On the outside of a robot arm, a round cover has to protect a joint's angle sensor and also carry its circuit board. Heights are from the arm's outer face.

The face has four M3 threads on a 63 mm circle round the joint axis, and a gasket that is 0.8 mm thick when squeezed. A magnet on the joint's shaft ends at 4.5 mm. The board is 36 mm across and 1.6 mm thick. It hangs from two M3 × 6 screws, 26 mm apart, on 0.5 mm washers, and must face the magnet across 2.4 mm. Its lead, 2.5 mm thick, comes out of the arm 24 mm from the axis.

The cover may be knocked against pipes and hosed down, and the arm holds up to 50 mbar inside. Quantity: 24 a year.

Adding up the sensor's stack fixes the ceiling: 4.5 + 2.4 + 1.6 + 0.5 = 9 mm above the arm's face. The lead reaches a radius of 25.3 mm, so the bore is 51 mm. With a 1.5 mm wall the cup is 54 mm outside.

The crown above the ceiling is 7.8 mm thick. The board's two M3 holes, about 6.4 mm deep with the drill's point, therefore stay blind and cannot leak, and the solid crown takes knocks.

A 71 × 3 mm flange presses on the gasket. Its four screws are countersunk, so no heads catch on pipes, and the outer edges are chamfered.

I turn it from 6061 bar and anodise it. At 24 a year no mould or drawing tool would pay. The ceiling and the flange's face can be turned in the same chucking, which keeps them parallel, as the sensor's gap needs.

CAD program (OpenSCAD, mm):

```openscad
// Encoder dome.

$fn = 96;
eps = 0.01;

PITCH = 0.5;  // ISO 261 coarse
CLEAR = 3.4;  // ISO 273 medium
SQUEEZED = 0.8;
BEARING_WIDTH = 12;  // 6004

BOARD_T = 1.6;
ENCODER_HOLES = [[-13, 0], [13, 0]];
WASHER_T = 0.5;
SCREW_D = 3;
ENCODER_SCREW_LENGTH = 6;
ENCODER_GRIP = BOARD_T + WASHER_T;
MAGNET_HEAD = 4.5;
MAGNET_NOSE = 2;
MAGNET_GAP = 2.4;
ENCODER_BACK = MAGNET_HEAD + MAGNET_NOSE + MAGNET_GAP + BOARD_T + WASHER_T;

RIGHT_BOSS = 14;
DOME_FLANGE_D = 71;
DOME_FLANGE_T = 3;
DOME_D = 54;
DOME_HIGH = 16;
DOME_WALL = 1.5;
DOME_EASE = 0.8;
DOME_SCREW_CIRCLE = 63;
DOME_GRIP = SQUEEZED + DOME_FLANGE_T;

ceiling = BEARING_WIDTH - RIGHT_BOSS + ENCODER_BACK;

// Half the turned section. Outer corners are chamfered.
module section() {
    flange_r = DOME_FLANGE_D / 2;
    r = DOME_D / 2;
    inside_r = r - DOME_WALL;
    top = DOME_HIGH + SQUEEZED;
    c = DOME_EASE;
    polygon([
        [inside_r + c, SQUEEZED],
        [flange_r - c, SQUEEZED],
        [flange_r, SQUEEZED + c],
        [flange_r, DOME_GRIP - c],
        [flange_r - c, DOME_GRIP],
        [r, DOME_GRIP],
        [r, top - c],
        [r - c, top],
        [0, top],
        [0, ceiling],
        [inside_r, ceiling],
        [inside_r, SQUEEZED + c]
    ]);
}

// Room for a countersunk screw, down from the top of its head.
module clearance() {
    head = 2.24 * SCREW_D;  // ISO 10642
    rotate_extrude()
        polygon([
            [0, eps],
            [head / 2, eps],
            [head / 2, 0],
            [CLEAR / 2, -(head - CLEAR) / 2],
            [CLEAR / 2, -DOME_GRIP],
            [0, -DOME_GRIP]
        ]);
}

// A blind thread, up from under the screw's head, with the tap's run-out and the drill's point.
module tapped() {
    core = SCREW_D - PITCH;
    end = ENCODER_SCREW_LENGTH + 1.5 * PITCH;
    rotate_extrude()
        polygon([
            [0, ENCODER_GRIP - eps],
            [SCREW_D / 2, ENCODER_GRIP - eps],
            [SCREW_D / 2, end],
            [core / 2, end],
            [core / 2, end + 2 * PITCH],
            [0, end + 2 * PITCH + 0.3 * core]
        ]);
}

difference() {
    rotate_extrude() section();

    for (a = [45 : 90 : 315])
        rotate([0, 0, a])
            translate([DOME_SCREW_CIRCLE / 2, 0, DOME_GRIP])
                clearance();

    for (p = ENCODER_HOLES)
        translate([p[0], p[1], ceiling - ENCODER_GRIP])
            tapped();
}
```
